A robot's thumb hinges on one pin at its root, and rental workshops must be able to take the thumb off from one side, through a small hole in a rubber boot.

Start at the outer face of the near ear, and measure inward:
- near ear, aluminium: 0 to 3.25 mm, may be threaded
- root piece, which the thumb swings on: 12.1 mm wide, in the middle of the gap, hole 2.5 mm
- far ear, aluminium: 15.55 to 17.3 mm, hole 2.5 mm, nothing reachable behind it
- boot, silicone: 1 mm thick, 4.7 mm outside the near ear, hole 3.4 mm in line with the pin

The thumb swings 35° on the pin. At stall the pin carries about 160 N across its middle. It must not work loose or rust. 1,500 a year.

Access from one side rules out a nut or clip at the far end, so the pin screws into the near ear and simply slips into the far one. It is turned from quenched and tempered 42CrMo4 and nickel plated.

The shank is 2.47 mm, to slide through the 2.5 mm holes, and 17.3 mm long, to fill the far ear. Two sections share the load in shear: 160/(2 × 4.8) = 17 MPa. Bending is harder on it. The middles of the ears are 14.8 mm apart; with all the load halfway between them, the moment is 160 × 14.8/4 = 592 N mm, which over the shank's 1.48 mm³ makes 400 MPa. The steel, quenched and tempered, yields at about 900 MPa.

The thread is M3 with a fine pitch of 0.35 mm. Its root is about 2.57 mm, outside the shank; the standard 0.5 mm pitch would cut down to 2.39 mm, under it. The thread ends 3.05 mm in, so it stays within the ear. The swinging thumb could unscrew it, so low-strength thread lock goes on the thread at each fitting, with activator, since it cures slowly on nickel. The key can still break it loose.

The head is 4 mm across, small enough to pass a stretched hole in the boot, with a 1.5 mm hexagon socket. A relief behind it lets it seat squarely on the ear.

The model, in CadQuery:

```python
"""Thumb pin."""

import math
import cadquery as cq

PIN = 2.5
LEAD_IN = 0.3
GAP = 0.1
NEAR_EAR = 9.4  # from the thumb's middle to the near ear's outer face
THUMB_FORK = 12.3
THUMB_FRAME_W = 15.8


def lathe(*profile):
    """A turned body along z, from (diameter, z) corners."""
    return (
        cq.Workplane("XZ")
        .polyline([(d / 2, z) for d, z in profile])
        .close()
        .revolve(360, (0, 0), (0, 1))
    )


POINT = 0.3  # length of a drill's point, in diameters

thread, threaded = 3, NEAR_EAR - THUMB_FORK / 2 - 2 * GAP
length = NEAR_EAR + THUMB_FRAME_W / 2
head, high, key = 4, 2, 1.5
SLIP, KEY_DEEP = 0.03, 0.6  # play of the shank; depth of the socket, as a share of the head
PIN_RELIEF, PIN_UNDERCUT = 1, 0.6  # the thread's relief: long, and under the thread's diameter

# The head bears at z = 0; behind it come the thread's relief, the thread, and a plain shank that passes the thread's core.
shank, neck, relief = PIN - SLIP, thread - PIN_UNDERCUT, -PIN_RELIEF
pin = lathe(
    (0, -length), (shank - 0.8, -length), (shank, 0.7 - length), (shank, -threaded),
    (thread, LEAD_IN - threaded), (thread, relief), (neck, relief), (neck, 0),
    (head, 0), (head, high - LEAD_IN), (head - 2 * LEAD_IN, high), (0, high),
)

socket = (
    cq.Workplane("XY", origin=(0, 0, high))
    .polygon(6, key / math.cos(math.pi / 6))
    .extrude(-KEY_DEEP * high)
)

pilot_end = high - (KEY_DEEP * high + GAP)
key_pilot = lathe((0, high), (key, high), (key, pilot_end), (0, pilot_end - POINT * key))

result = pin.cut(socket).cut(key_pilot)
```
